- Closes the air inlet at the rear of a server supply's case, and ties its two side walls together there.
- Datum: lower left corner of the case; x right, y back, z up; mm. The case ends at y 185.
- Side walls: inner faces at x 0.8 and 67.2. On each, two countersunk M2.5 screws come from outside at y 180.6, z 14.6 and 30.7.
- Lid underside at z 38.
- A circuit board passes out below, top at z 6.6; don't touch it.
- Air: 7.7 l/s inward, up to 35 °C, with little pressure to spare.
- Keep out anything over 5 mm across.
- 50,000 a year.

Air matters most here, so I open as much of the sheet as it bears: 55 square holes of 4.6 on a 5.5 pitch. With rounded corners they add up to about 1100 mm², so 7.7 l/s passes at about 7 m/s. The webs between them are 0.9, just over the 0.8 sheet thickness, which still punches cleanly in a progressive die. Galvanised steel strip needs no coating afterwards.

The face starts at z 7.6, 1 above the board, and ends at the lid's underside. A flange bends forward at each side and lies against the wall. Each has two collars, drawn inward and tapped M2.5, because 0.8 of sheet alone would give the screws less than two turns. The flanges stop 3.6 ahead of the screws' line.

CAD program (CadQuery, mm):

```python
"""Grille."""

import math

import cadquery as cq

W, L, H = 68, 185, 38.8
T = 0.8  # sheet, and its inside bend radius
B = 2 * T  # outside bend radius
GRILLE_SCREW_Y, GRILLE_SCREW_Z = 180.6, (14.6, 30.7)
CASE_THREAD = 2.5
COLLAR_H = 0.8
VENT, VENT_PITCH, VENT_COUNT, VENT_Z = 4.6, 5.5, (11, 5), 22.8
BOARD_Z = 5
BOARD_T = 1.6
BOARD_TOP = BOARD_Z + BOARD_T

z0, z1 = GRILLE_SCREW_Z[0] - 4, GRILLE_SCREW_Z[1] + 4
screws = [(GRILLE_SCREW_Y, z) for z in GRILLE_SCREW_Z]

# Rear sheet with its vents
vents = (
    cq.Workplane("XZ", origin=(W / 2, L, VENT_Z))
    .rarray(VENT_PITCH, VENT_PITCH, *VENT_COUNT)
    .rect(VENT, VENT)
    .extrude(T)
    .edges("|Y")
    .fillet(1)
)
sheet = (
    cq.Workplane("XZ", origin=(0, L, 0))
    .moveTo(T + B, BOARD_TOP + 1)
    .rect(W - 2 * (T + B), H - T - BOARD_TOP - 1, centered=False)
    .extrude(T)
    .edges("|Y")
    .fillet(0.5)
    .cut(vents)
)

# Left flange with its quarter bend
bend_x, bend_y = T + B, L - B
diagonal = math.sqrt(0.5)
flange = (
    cq.Workplane("XY", origin=(0, 0, z0))
    .moveTo(bend_x, L)
    .threePointArc((bend_x - B * diagonal, bend_y + B * diagonal), (T, bend_y))
    .lineTo(T, GRILLE_SCREW_Y - 3.6)
    .lineTo(2 * T, GRILLE_SCREW_Y - 3.6)
    .lineTo(2 * T, bend_y)
    .threePointArc((bend_x - T * diagonal, bend_y + T * diagonal), (bend_x, L - T))
    .close()
    .extrude(z1 - z0)
    .edges("|X and <Y")
    .fillet(1)
)

# Collars drawn out of the face at each place, and tapped
collars = (
    cq.Workplane("YZ", origin=(2 * T, 0, 0))
    .pushPoints(screws)
    .circle((CASE_THREAD + T) / 2)
    .extrude(COLLAR_H)
)
threads = cq.Workplane("YZ").pushPoints(screws).circle(CASE_THREAD / 2).extrude(4 * T)
flange = flange.union(collars).cut(threads)

result = sheet.union(flange).union(flange.mirror("YZ", (W / 2, 0, 0)))
```
